Joins the output of a robot's shoulder reducer to the cast housing beside it.

- Datum: the reducer's output face, with a Ø70 recess 3 deep and twelve M8 threads on a 100 circle.
- A cable tube, Ø30 outside and Ø25 inside, reaches 7 mm past that face and is bonded in.
- The cast housing has a Ø188 bore, starting 6 mm from the face and 22 deep, in a wall 8 thick.
- Twelve countersunk M8 x 25 screws come radially through that wall, 19 mm from the face.
- A rubber seal ring sits on the hub in the 6 mm gap.
- Torque: 980 N m at rest, 1,650 peak. Weight matters.
- 200 a year.

The hub is a shallow cup. Its 10 mm floor is screwed to the reducer, and its rim fills the housing's bore. The rim is 17 mm thick, because an M8 x 25 screw reaches just that far past the 8 mm wall. At the peak each radial screw carries 1,650 / (12 x 0.094) = 1.5 kN in shear.

Those threads are in aluminium, so it is 7075-T6, turned from bar. Steel would weigh almost three times as much.

The Ø154 recess gives room for the reducer's screw heads, a key and the cables. The outside is 187.9, an easy fit in the bore, and the hub is 28 long so that it fills the 6 mm gap under the seal and the 22 mm bore.

The floor's screws must be tightened to at least 18.3 kN each for friction alone to hold the peak.

The part in OpenSCAD (millimetres):

```openscad
// Shoulder hub.

$fn = 96;

FIT = 0.04;  // play of a pilot in a turned bore
WIDE_FIT = 0.1;  // and in a milled one
BOND = 0.06;  // gap of a bonded seat

// reducer's output
pilot = 70;
out_pcd = 100;
out_n = 12;
out_clear = 9;  // M8

// motor's tube
tube_bore = 25;
journal = 30;

HUB_WEB = 10;
TUBE_SEAT = 7;

// hub
d = 188;
long = 28;
recess = 154;
z = 19;
n = 12;
m = 8;

eps = 0.5;

function arc(x, y, r, from, to, steps = 24) =
    [for (k = [0:steps]) let (a = from + (to - from) * k / steps) [x + r * cos(a), y + r * sin(a)]];

// Bore and pilot of what is screwed to a reducer's output.
function hub_face() =
    let (r = (pilot - FIT) / 2, seat = (journal + BOND) / 2)
    [
        [r, 0],
        [r, 2], [r - 0.5, 2.5],
        [seat + 0.5, 2.5], [seat, 2],
        [seat, -TUBE_SEAT],
        [tube_bore / 2, -TUBE_SEAT]
    ];

// Points are (radius, z).
module hub_profile() {
    r = (d - WIDE_FIT) / 2;
    polygon(concat(
        arc(tube_bore / 2 + 2, -HUB_WEB + 2, 2, 180, 270),
        arc(recess / 2 - 1, -HUB_WEB - 1, 1, 90, 0),
        [
            [recess / 2, -long + 0.5], [recess / 2 + 0.5, -long],
            [r - 1, -long], [r, -long + 1],
            [r, -0.5], [r - 0.5, 0]
        ],
        hub_face()
    ));
}

module output_holes() {
    for (k = [0:out_n - 1])
        rotate([0, 0, k * 360 / out_n])
            translate([out_pcd / 2, 0, -HUB_WEB - eps])
                cylinder(d = out_clear, h = HUB_WEB + 2 * eps);
}

// Tapped right through the wall, pointing at the axis.
module hub_threads() {
    for (k = [0:n - 1])
        rotate([0, 0, (k + 0.5) * 360 / n])
            translate([recess / 2 - eps, 0, -z])
                rotate([0, 90, 0])
                    cylinder(d = m, h = (d - recess) / 2 + 2 * eps);
}

difference() {
    rotate_extrude($fn = 360) hub_profile();
    output_holes();
    hub_threads();
}
```
